A line laser hangs at the end of a horizontal boom on an upright post, and its line must not shake. This strut stiffens the corner between the two.

- Post and boom are 40 x 80 slotted profiles, 80 mm wide toward the strut, with two 8 mm slots 40 mm apart that take M8 slot nuts. The slots' lips are 4 mm thick.
- The strut's lower end centres on the post's front face, 190 mm below the boom's underside.
- Its upper end centres on that underside, 271 mm out from the post.
- The laser and its holder weigh about 2 kg, 440 mm out. Someone may lean there with 200 N.
- It should come off with ordinary keys and need no holes in post or boom.
- 20 a year.

Using the same 40 x 80 profile lines the strut up with both slots at each end. It runs at 35 degrees, so its ends are mitred 35 and 55 degrees from square and lie flat on post and boom. It measures 331 mm along the middle, 374 on the long side and 289 on the short.

A 200 N push at 440 mm puts 325 N on the boom at the strut, or 570 N along it, which hardly loads the section. Stiffness is what it adds.

Two M8 screws hold each end, square to the contact face. They clamp through 6 mm of material at the middle of the joint. From there a 14 mm counterbore runs out through the strut's side, so the head and a key go in from outside. The 9 mm holes are milled from the mitred face, set level on an angle plate. For the counterbores that face is turned down and a long 14 mm end mill plunges in through the strut's side, because a drill would wander on that slope and leave a coned seat.

The part in CadQuery (millimetres):

```python
"""Laser brace. z runs up along it from the middle of its lower end, and its long side faces -y.

BOOM_Z (the boom's middle) and BRACE_FOOT are heights over the post's foot.
"""

import math
import cadquery as cq

CLEAR = {3: 3.4, 4: 4.5, 5: 5.5, 6: 6.6, 8: 9, 10: 11, 12: 13.5, 16: 17.5, 20: 22, 24: 26}  # clearance holes

PROFILE, CORE_D, CORE_X, SLOT, SLOT_LIP = (80, 40), 6.8, (-20, 20), 8, 4
BOOM_Z = 380
BRACE_SLOPE = 35
BRACE_FOOT = 170
BRACE_GRIP = 6

BRACE_COS, BRACE_SIN = math.cos(math.radians(BRACE_SLOPE)), math.sin(math.radians(BRACE_SLOPE))
BRACE_LENGTH = (BOOM_Z - PROFILE[1] / 2 - BRACE_FOOT) / BRACE_SIN  # along its middle


def slot_mouths():
    """The middle of each slot's mouth, and the turn that points it outward."""
    (w, h), cores = PROFILE, CORE_X
    return [((x, side * h / 2, 0), 90 - 90 * side) for x in cores for side in (1, -1)] + [((side * w / 2, 0, 0), -90 * side) for side in (1, -1)]


def t_slot_profile(start, end):
    half = [(SLOT / 2, 0), (SLOT / 2, -SLOT_LIP), (10, -SLOT_LIP), (10, -6), (4.5, -12)]
    length = end - start
    base = cq.Workplane("XY", origin=(0, 0, start))
    part = base.rect(*PROFILE).extrude(length).edges("|Z").fillet(3)

    slot = (
        cq.Workplane("XY", origin=(0, 0, start))
        .polyline(half + [(-x, y) for x, y in half[::-1]])
        .close()
        .extrude(length)
    )
    for mouth, turn in slot_mouths():
        part = part.cut(slot.rotate((0, 0, 0), (0, 0, 1), turn).translate(mouth))

    cores = (
        cq.Workplane("XY", origin=(0, 0, start))
        .pushPoints([(x, 0) for x in CORE_X])
        .circle(CORE_D / 2)
        .extrude(length)
    )
    cavity = (
        cq.Workplane("XY", origin=(0, 0, start))
        .polyline([(-5, -16), (5, -16), (5, -12), (12, -4), (12, 4), (5, 12), (5, 16), (-5, 16), (-5, 12), (-12, 4), (-12, -4), (-5, -12)])
        .close()
        .extrude(length)
    )
    return part.cut(cores).cut(cavity)


def brace_ends():
    """The middle of each mitred end and the way into the brace, square to that end."""
    return [((0, 0, 0), (0, -BRACE_SIN, BRACE_COS)), ((0, 0, BRACE_LENGTH), (0, -BRACE_COS, -BRACE_SIN))]


def rods(d, length, middle, way, start):
    return (
        cq.Workplane(cq.Plane(origin=middle, xDir=(1, 0, 0), normal=way))
        .workplane(offset=start)
        .pushPoints([(x, 0) for x in CORE_X])
        .circle(d / 2)
        .extrude(length)
    )


half = PROFILE[1] / 2
low, high = half * BRACE_SIN / BRACE_COS, half * BRACE_COS / BRACE_SIN
mitred = (
    cq.Workplane("YZ")
    .polyline([(-half, -low), (half, low), (half, BRACE_LENGTH - high), (-half, BRACE_LENGTH + high)])
    .close()
    .extrude(PROFILE[0], both=True)
)
part = t_slot_profile(-low, BRACE_LENGTH + high).intersect(mitred)
for middle, way in brace_ends():
    part = part.cut(rods(CLEAR[8], BRACE_GRIP + 5, middle, way, -5))
    part = part.cut(rods(14, 53, middle, way, BRACE_GRIP))

result = part
```
